Ten a year: the removable front of an electronics case on a drone that is sprayed with water daily (IP54).

- The case's rim measures 194 × 50 mm, with 5 mm corners.
- M3 × 10 button-head screws go into the rim at (0, ±20) and (±92, ±20) mm from the centre.
- A foam gasket, 2 mm thick, lies on the 2.5 mm wide rim and on the round boss, 10 mm across, that widens it at each screw, with 6 mm holes round the screws. It should end up squeezed to 1.4 mm however hard the screws are tightened.
- An outer cover leaves 9 mm in front of the rim, screw heads included. The heads are 1.65 mm high.
- The lid must stay flat enough between screws 92 mm apart to keep the foam pressed.

Tightening must not set the squeeze, so six round stops, 5.6 mm across and 1.4 mm high, stand under the lid and land on the rim. Each has a 3.4 mm hole through it for its screw.

The plate is 4 mm thick. If the foam pushes back with an assumed 50 kPa, a 92 mm span of the edge bows by about 0.2 mm, against 0.6 mm of squeeze. Stops, plate and heads add up to 7.05 mm of the 9 mm available.

Stops and plate in one piece suit printing in PA12 powder, which needs no tool for ten a year. Printed nylon is slightly porous, so paint shuts its surface. The outline matches the rim, and the outer edge has a 0.8 mm chamfer.

CAD program (OpenSCAD, mm):

```openscad
// Case lid.

$fn = 96;

CLEAR_3 = 3.4;
CASE_W = 194;
CASE_H = 50;
CASE_R = 5;
LID_SCREWS = [for (x = [-92, 0, 92], y = [-20, 20]) [x, y]];
LID_T = 4;
LID_CHAMFER = 0.8;
GASKET_FITTED = 1.4;
LID_STOP_D = 5.6;
eps = 0.01;

// A rounded plate with its top edge chamfered.
module plate() {
    hull()
        for (x = [-1, 1], y = [-1, 1])
            translate([x * (CASE_W / 2 - CASE_R), y * (CASE_H / 2 - CASE_R), 0]) {
                cylinder(r = CASE_R, h = LID_T - LID_CHAMFER);
                translate([0, 0, LID_T - LID_CHAMFER])
                    cylinder(r1 = CASE_R, r2 = CASE_R - LID_CHAMFER, h = LID_CHAMFER);
            }
}

module lid() {
    difference() {
        union() {
            plate();
            // stops that set the gasket's squeeze
            for (p = LID_SCREWS)
                translate([p.x, p.y, -GASKET_FITTED])
                    cylinder(d = LID_STOP_D, h = GASKET_FITTED + eps);
        }
        for (p = LID_SCREWS)
            translate([p.x, p.y, -GASKET_FITTED - eps])
                cylinder(d = CLEAR_3, h = LID_T + GASKET_FITTED + 2 * eps);
    }
}

lid();
```
